The last body of a robot arm, between the tool-roll drive and the gripper flange. It houses a circuit board and the hand controls.
- Datum: the drive's output face, with z towards the gripper.
- Drive: boss 27.96 mm in diameter and 9 mm high, eight M3 threads on a 44 mm circle, one 3 mm dowel. Its fixed race, 70 mm in diameter, ends at z = -11.5, and the eight M3 screw heads on it at z = -8.5. The sealed rim is at z = -17.5.
- Gripper flange: seats at z = 21.5 with a 63.96 mm spigot, five M3 screws on a 74 mm circle and a 3 mm dowel.
- Board: 58 mm in diameter, on four M2.5 posts on a 51 mm circle.
- Controls: three M8 x 0.75 buttons, 8 mm long, and two M14 x 1 fittings on 22 mm square plates.
- The round body must stay within 90 mm in diameter to pass the arm; controls may stand out on one side.
- Peak torque 36 N m, payload 3 kg.
- Splashes. 800 a year.

Threads and seats are needed at the front, the rear, the button face and both sides. I mill the head from a block of 6061-T6: each of these faces would need cutting on a casting as well.

The round body is 84 mm in diameter, inside the 90 mm limit. At the front, a 64 mm cavity takes the board and centres the flange. This leaves a 10 mm ring, open towards the controls, with the flange screws in its middle. Between screws, the side flats with their panels thin it to 5.1 mm. A 6 mm web carries the drive's screws.

The controls need flat faces, so a block stands out to 57.5 mm from the axis. Its front holds the buttons in a 5 mm wall, with a wiring pocket behind. The two side flats taper by 17° and carry the fittings in panels sunk 0.4 mm. Their holes break into the pocket, so no wire passes outside.

The edges are tumbled for the hands that guide it, and the outside is painted.

CAD program (build123d, mm):

```python
"""Tool head. z runs from the wrist's centre towards the gripper; the datum, the drive's output face, lies at z = 121.5. x points to the buttons."""

import math
from dataclasses import dataclass
from build123d import *

PITCH = {2: 0.4, 2.5: 0.45, 3: 0.5, 4: 0.7, 5: 0.8, 6: 1}
CLEARANCE = {2: 2.4, 2.5: 2.7, 3: 3.4, 6: 6.6}
COUNTERBORE = {2: 4.2, 2.5: 5, 3: 6.5}
TAP_RUNOUT = 2
LEAD_IN = 0.5
DOWEL_SEAT, DOWEL_SLIP = 2.99, 3.02  # for an m6 pin
RECESS = 9  # the drive's seat lies this deep in the wrist
CASING_FLANGE = 4.5
CASING_WALL = 3
PLATE = 3
LIP = 1
WAVE_SPRING = 1.5
CAM_HUB = 5
OUTPUT_FLANGE = 4.5
OUTPUT_BOSS = 9
FRONT_MOUTH = 2
TUBE_WALL = 1.5
TUBE_SKIM = 0.2
BRAKE_LENGTH = 14
DISC = 1
READ_HEAD, FEELER = 0.9, 0.5
DISC_GAP = READ_HEAD + FEELER
RING_FLOAT = 1
SHORT_POST = 6
LONG_POST = 8
BOARD = 1.6
WEB = 6  # carries the drive's screws
WEB_SPOT = 1.5  # depth of the spot faces in a cast web; this milled one has none
COVER_LAND = 0.7
COVER_GLAND = 1.15


@dataclass(frozen=True)
class Size:
    """The sizes of the arm's wrist, which has a drive in its barrel and one in its stem. The head is the link on the stem's drive."""
    gear: int
    band: float
    band_width: float  # from the housing to the link
    barrel: float  # from the crossing of the axes to the end of the barrel
    stem: float  # to the end of the stem
    back: float  # to the end of the cap
    split: float  # to the cap's seam
    blend: float
    cover: float
    cover_round: float
    cover_circle: float
    race: float
    race_width: float
    race_screws: int
    race_screw_length: int
    hat: float
    spline: float
    spline_width: float
    pitch: float
    link_screws: tuple  # in each quarter turn
    stator: float
    stator_bore: float
    stack: float
    winding: float
    rotor_bore: float
    journal: float
    bearing: float
    bearing_width: float
    inner_seal: float
    nose: float
    outer_seal: float
    seal_width: float
    tube: float
    brake: float
    pilot: float
    bracket_spot: float
    wave: tuple  # washer behind the rear bearing: bore, sheet, free height, N/mm

    race_circle = property(lambda s: s.race - 6)
    spline_circle = property(lambda s: s.spline - {20: 8}.get(s.gear, 6))
    brake_circle = property(lambda s: s.brake - 6)
    casing = property(lambda s: s.stator + 2 * CASING_WALL)
    tail = property(lambda s: s.journal - 1)
    opening = property(lambda s: s.spline_circle + 9.5)
    collar = property(lambda s: s.band + 0.5)
    lead_radius = property(lambda s: (s.stator + s.stator_bore) / 4)
    bracket_at = property(lambda s: (s.spline_circle / 2 - 3, -1))
    lug_circle = property(lambda s: s.band - 17)
    tube_bore = property(lambda s: s.tube - 2 * TUBE_WALL)
    tube_seat = property(lambda s: s.tube - TUBE_SKIM)
    shaft_bearing = property(lambda s: (s.journal, s.bearing, s.bearing_width))
    wave_d = property(lambda s: s.bearing - 0.4)
    preload = property(lambda s: (s.wave[2] - WAVE_SPRING) * s.wave[3])
    cover_bore = property(lambda s: s.cover - 2 * COVER_LAND)
    cover_spigot = property(lambda s: s.cover_bore - 2 * COVER_GLAND)
    z_snap = property(lambda s: CASING_FLANGE + s.bearing_width)
    z_seal = property(lambda s: s.z_snap + 2.5)
    z_hat = property(lambda s: CASING_FLANGE + PLATE)
    z_race = property(lambda s: s.z_hat + s.hat + s.race_width)
    z_spline = property(lambda s: s.z_race + 1 + s.spline_width)
    z_cam = property(lambda s: s.z_spline - s.spline_width - CAM_HUB)
    z_nose = property(lambda s: s.z_spline + s.seal_width + 1.5)
    z_link = property(lambda s: s.z_spline + OUTPUT_FLANGE)
    z_web = property(lambda s: s.z_link + WEB)
    z_rim = property(lambda s: RECESS + s.band_width)
    z_stack = property(lambda s: CASING_FLANGE - 2 - s.winding - s.stack)
    z_wall = property(lambda s: s.z_stack - s.winding - 1)
    z_back = property(lambda s: s.z_wall - s.bearing_width - WAVE_SPRING - LIP)
    z_brake = property(lambda s: s.z_back - BRAKE_LENGTH)
    z_board = property(lambda s: s.z_brake - LONG_POST)
    z_motor_disc = property(lambda s: s.z_board + DISC_GAP + DISC)
    z_output_disc = property(lambda s: s.z_board - BOARD - DISC_GAP - DISC)
    z_spider = property(lambda s: s.z_board - BOARD - SHORT_POST)
    z_tail = property(lambda s: s.z_motor_disc + LIP + RING_FLOAT)
    z_end = property(lambda s: s.z_spider - LIP)
    z_tube = property(lambda s: s.z_link + OUTPUT_BOSS - FRONT_MOUTH - 0.2)


SMALL = Size(gear=14, band=75, band_width=9, barrel=57.5, stem=95, back=58, split=31, blend=19, cover=64, cover_round=4.5, cover_circle=52,
             race=70, race_width=14, race_screws=8, race_screw_length=30, hat=2.5, spline=50, spline_width=6, pitch=35, link_screws=(22.5, 67.5),
             stator=50, stator_bore=35, stack=8, winding=4, rotor_bore=26, journal=17, bearing=26, bearing_width=5,
             inner_seal=28, nose=15, outer_seal=21, seal_width=3, tube=12, brake=48, pilot=28, bracket_spot=14, wave=(21.4, 0.3, 2.5, 36))
HEAD_D, HEAD_NECK, HEAD_END = 84, 78, 143
HEAD_GROOVE = (109.5, 1, 0.6)  # place, width, depth
HEAD_CAVITY = 64
BLOCK_REACH, BLOCK_START, BLOCK_ROUND = 57.5, 114, 2
BLOCK_SIDE, BLOCK_LEAN = 37.5, 17  # distance of the side flats from the axis, and their taper
BLOCK_POCKET = (32, 52.5, 34, 117.5)  # from, to, width, floor
BUTTONS = ((0, 122.5), (-12, 135), (12, 135))
BUTTON_THREAD, BUTTON_LENGTH = (8, 0.75), 8
SOCKET_AT = (31, 129.5)  # along the side flat, and z
SOCKET_PANEL = (19, 62, 24, 0.4)  # the sunk panel round it: set-back of its middle, length, width, depth
SOCKET_THREAD = (14, 1)
SOCKET_HOLE = 15
LID_CIRCLE, LID_SCREWS, LID_DOWEL, LID_THREAD = 74, (36, 108, 180, 252, 324), 144, 8
TOOL_POST_CIRCLE, TOOL_POSTS = 51, (45, 135, 225, 315)
TO_X = Rot(0, 90, 0)
HALF_TURN = Rot(0, 0, 180)
TOOL_HUB = Pos(0, 0, SMALL.stem - RECESS)
SOCKET = Rot(0, 0, 90 - BLOCK_LEAN) * Pos(BLOCK_SIDE - SOCKET_PANEL[3], -SOCKET_AT[0], SOCKET_AT[1]) * TO_X
SPARE_PORT = Rot(0, 0, BLOCK_LEAN - 90) * Pos(BLOCK_SIDE - SOCKET_PANEL[3], *SOCKET_AT) * TO_X * HALF_TURN  # on the block's far side
PORTS = (SOCKET, SPARE_PORT)
BUTTON_SEATS = [Pos(BLOCK_REACH, y, z) * TO_X for y, z in BUTTONS]


def circle(d, angles):
    return [(d / 2 * math.cos(math.radians(a)), d / 2 * math.sin(math.radians(a))) for a in angles]


def link_holes(s):
    return circle(s.spline_circle, [quarter + a for quarter in range(0, 360, 90) for a in s.link_screws])


def dowel_hole(s):
    return circle(s.spline_circle, [180])


def level(z, at=Location()):
    """A face that looks along +z of a frame."""
    return Plane(at * Pos(0, 0, z))


def bores(face, points, d, depth, mode=Mode.SUBTRACT):
    """Plain holes into a face; a negative depth goes the other way."""
    with BuildSketch(face) as holes:
        with Locations(*points):
            Circle(d / 2)
    extrude(holes.sketch, amount=-depth, mode=mode)


def threads(face, points, d, depth):
    """Blind tapped holes, with the rest of the drilled hole below them."""
    bores(face, points, d, depth)
    bores(face, points, d - PITCH[d], depth + math.copysign(TAP_RUNOUT, depth))


def reamed(face, points, d, depth):
    """Blind reamed holes, with the rest of the drilled hole below them."""
    bores(face, points, d, depth)
    bores(face, points, round(d - 0.2, 1), depth + math.copysign(1, depth))


def corners(profile):
    """Points (radius, z) of a profile of (diameter, z) or (diameter, z, chamfer)."""
    plain = [Vector(p[0] / 2, p[1]) for p in profile]
    points = []
    for k, p in enumerate(profile):
        ends = [plain[k] + (q - plain[k]).normalized() * p[2] for q in (plain[k - 1], plain[(k + 1) % len(plain)])] if len(p) > 2 else [plain[k]]
        points += [(e.X, e.Y) for e in ends]
    return points


def half_section(profile, at=Location()):
    with BuildSketch(Plane(at * Plane.XZ.location)) as half:
        with BuildLine():
            Polyline(*corners(profile), close=True)
        make_face()
    return half.sketch


def axis_of(at):
    return Axis(at.position, Plane(at).z_dir)


def hub_profile(s):
    """The room for gear and output flange, and the pilot bore."""
    heads = s.z_race + 4
    return [(0, s.z_rim), (s.race + 1 + 2 * LEAD_IN, s.z_rim), (s.race + 1, s.z_rim + LEAD_IN), (s.race + 1, heads), (s.spline + 12, heads), (s.spline + 12, s.z_link),
            (s.pilot, s.z_link, LEAD_IN), (s.pilot, s.z_web + WEB_SPOT), (0, s.z_web + WEB_SPOT)]


def hub_features(s, hub, cast=True):
    """Where a link is bolted to an output: recess, pilot, dowel and screw circle."""
    revolve(half_section(hub_profile(s), hub), axis_of(hub), mode=Mode.SUBTRACT)
    bores(level(s.z_web, hub), link_holes(s), CLEARANCE[3], WEB)
    bores(level(s.z_link, hub), dowel_hole(s), DOWEL_SLIP, -WEB)
    if cast:
        bores(level(s.z_web, hub), link_holes(s) + dowel_hole(s), COUNTERBORE[3], -WEB_SPOT)
        bores(level(s.z_web, hub), [s.bracket_at], s.bracket_spot, -WEB_SPOT)
        bores(level(s.z_web, hub), [s.bracket_at], 2.5, WEB)


def block_outline(face):
    """The button block with its two tapering side flats."""
    lean = math.radians(BLOCK_LEAN)
    sides = [(x, (BLOCK_SIDE - x * math.sin(lean)) / math.cos(lean)) for x in (-HEAD_D, BLOCK_REACH)]
    with BuildSketch(face) as outline:
        Circle(HEAD_D / 2)
        Rectangle(BLOCK_REACH, 2 * BLOCK_SIDE, align=(Align.MIN, Align.CENTER))
        Polygon(*[(x, -y) for x, y in sides], *sides[::-1], align=None, mode=Mode.INTERSECT)
        fillet(outline.vertices().group_by(Axis.X)[-1], BLOCK_ROUND)
    return outline.sketch


def block_pocket(face, start):
    _, end, width, _ = BLOCK_POCKET
    with BuildSketch(face) as pocket:
        with Locations(((start + end) / 2, 0)):
            RectangleRounded(end - start, width, 3.5)
    return pocket.sketch


def socket_panel(face):
    back, length, width, _ = SOCKET_PANEL
    with BuildSketch(face) as panel:
        with Locations((0, back)):
            RectangleRounded(width, length, 1.6)
    return panel.sketch


rim, floor = (TOOL_HUB.position.Z + z for z in (SMALL.z_rim, SMALL.z_web))
place, width, depth = HEAD_GROOVE
with BuildPart() as head:
    neck = [(0, rim), (HEAD_D, rim, (HEAD_D - HEAD_NECK) / 2), (HEAD_D, place), (HEAD_D - 2 * depth, place), (HEAD_D - 2 * depth, place + width),
            (HEAD_D, place + width), (HEAD_D, BLOCK_START), (0, BLOCK_START)]
    revolve(half_section(neck), Axis.Z)
    extrude(block_outline(level(BLOCK_START)), amount=HEAD_END - BLOCK_START)
    bores(level(HEAD_END), [(0, 0)], HEAD_CAVITY, HEAD_END - floor)
    extrude(block_pocket(level(HEAD_END), HEAD_CAVITY / 4), amount=floor - HEAD_END, mode=Mode.SUBTRACT)
    extrude(block_pocket(level(HEAD_END), BLOCK_POCKET[0]), amount=BLOCK_POCKET[3] - HEAD_END, mode=Mode.SUBTRACT)
    hub_features(SMALL, TOOL_HUB, cast=False)
    bores(level(floor), circle(TOOL_POST_CIRCLE, TOOL_POSTS), 2.5, WEB)
    threads(level(HEAD_END), circle(LID_CIRCLE, LID_SCREWS), 3, LID_THREAD)
    reamed(level(HEAD_END), circle(LID_CIRCLE, [LID_DOWEL]), DOWEL_SEAT, LID_THREAD)
    for seat in BUTTON_SEATS:
        bores(Plane(seat), [(0, 0)], BUTTON_THREAD[0], BUTTON_LENGTH + 2)
    for port in PORTS:
        extrude(socket_panel(Plane(port)), amount=SOCKET_PANEL[3], mode=Mode.SUBTRACT)
        bores(Plane(port), [(0, 0)], SOCKET_THREAD[0], SOCKET_HOLE)

result = head.part
```
